This is the flexible, sweeping half-cover of a floor cleaner's brush roller. Datum: the roller's axis and its middle plane; the cover runs from there 77.5 mm to the left.
- It is pushed onto a plastic core 20 mm across and glued.
- It holds two nylon strip brushes, opposite each other, which are slid in from the end and each kept from creeping along its slot by a drop of glue. Their backing is 4.6 × 0.9 mm with its inner face at radius 10.9 mm; the bristles are 2.4 mm wide and reach 19.25 mm.
- The strips follow a right-hand helix of 70° over the length.
- Between the strips it must beat the floor itself, pressed about 1 mm onto it. The housing round it has a radius of 20.5 mm.
- A fixed guard bar, 2 mm wide, crosses at 27 mm from the middle plane, 14.5 mm from the axis.
- 1,200 rpm, 0.2 N m in a jam; grit and hair.
- 60,000 a year.

Beating the floor without marking it, and gripping a strip brush, both ask for rubber. Natural rubber resists grit and tearing, and it is pressed in one piece with its blades.

The sleeve is 26 mm outside, 3 mm thick. That is just enough for a T-slot: about 0.85 mm of rubber lies under a strip's backing and about 1 mm of lip over it. The slots are only 0.03 mm larger than the strips on each face, and their soft lips can spring off the mould's ribs.

Two blades, 1.4 mm thick, stand midway between the strips and reach 19.05 mm, so the bristles touch first. They follow the same 70° helix, so each meets the floor a little at a time and not along its whole length at once. At the guard bar blades and sleeve stay within 13.7 mm over a width of 4 mm, which leaves 0.8 mm to the bar and 1 mm on each side.

The part in CadQuery (millimetres):

```python
"""Left vanes."""

import cadquery as cq

ROLLER_Z = 19.3
ROLLER_R = 19.25
CORE_D = 20
SLEEVE_T = 3
VANE_L = 77.5
TWIST = 70
VANE_T, BRISTLE_W, BACKING_W, BACKING_T, BACKING_R = 1.4, 2.4, 4.6, 0.9, 10.9  # a strip brush's backing lies in a T-slot of the rubber sleeve
DECK_LIP_Z = 4.8
BAR_Y = 27


def twisted(side, section, turn, beyond=0):
    """A section swept along one half of the roller's chevron; at its middle it is turned by turn."""
    half = side * TWIST * (0.5 + beyond / VANE_L)
    return (
        cq.Workplane("XY", origin=(0, 0, -beyond))
        .polyline(section)
        .close()
        .twistExtrude(VANE_L + 2 * beyond, 2 * half)
        .rotate((0, 0, 0), (0, 0, 1), turn - half)
    )


def bar_notch():
    """Where the guard's bar crosses the roller."""
    return (
        cq.Workplane("XY", origin=(0, 0, BAR_Y - 2))
        .circle(2 * ROLLER_R)
        .circle(ROLLER_Z - DECK_LIP_Z - 0.8)
        .extrude(4)
    )


def vane_section():
    x0, x1, y = CORE_D / 2 + 0.5, ROLLER_R - 0.2, VANE_T / 2
    return [(x0, -y), (x1, -y), (x1, y), (x0, y)]


def strip_section(grow=0):
    x0 = BACKING_R - grow
    x1 = BACKING_R + BACKING_T + grow
    x2 = ROLLER_R + grow
    backing = BACKING_W / 2 + grow
    bristle = BRISTLE_W / 2 + grow
    return [
        (x0, -backing),
        (x1, -backing),
        (x1, -bristle),
        (x2, -bristle),
        (x2, bristle),
        (x1, bristle),
        (x1, backing),
        (x0, backing),
    ]


side = 1

vanes = (
    cq.Workplane("XY")
    .circle(CORE_D / 2 + SLEEVE_T)
    .circle((CORE_D + 0.05) / 2)
    .extrude(VANE_L)
)
for turn in (0, 180):
    vanes = vanes.union(twisted(side, vane_section(), turn))
vanes = vanes.cut(bar_notch())
for turn in (90, 270):
    vanes = vanes.cut(twisted(side, strip_section(0.03), turn, 1))

result = vanes
```
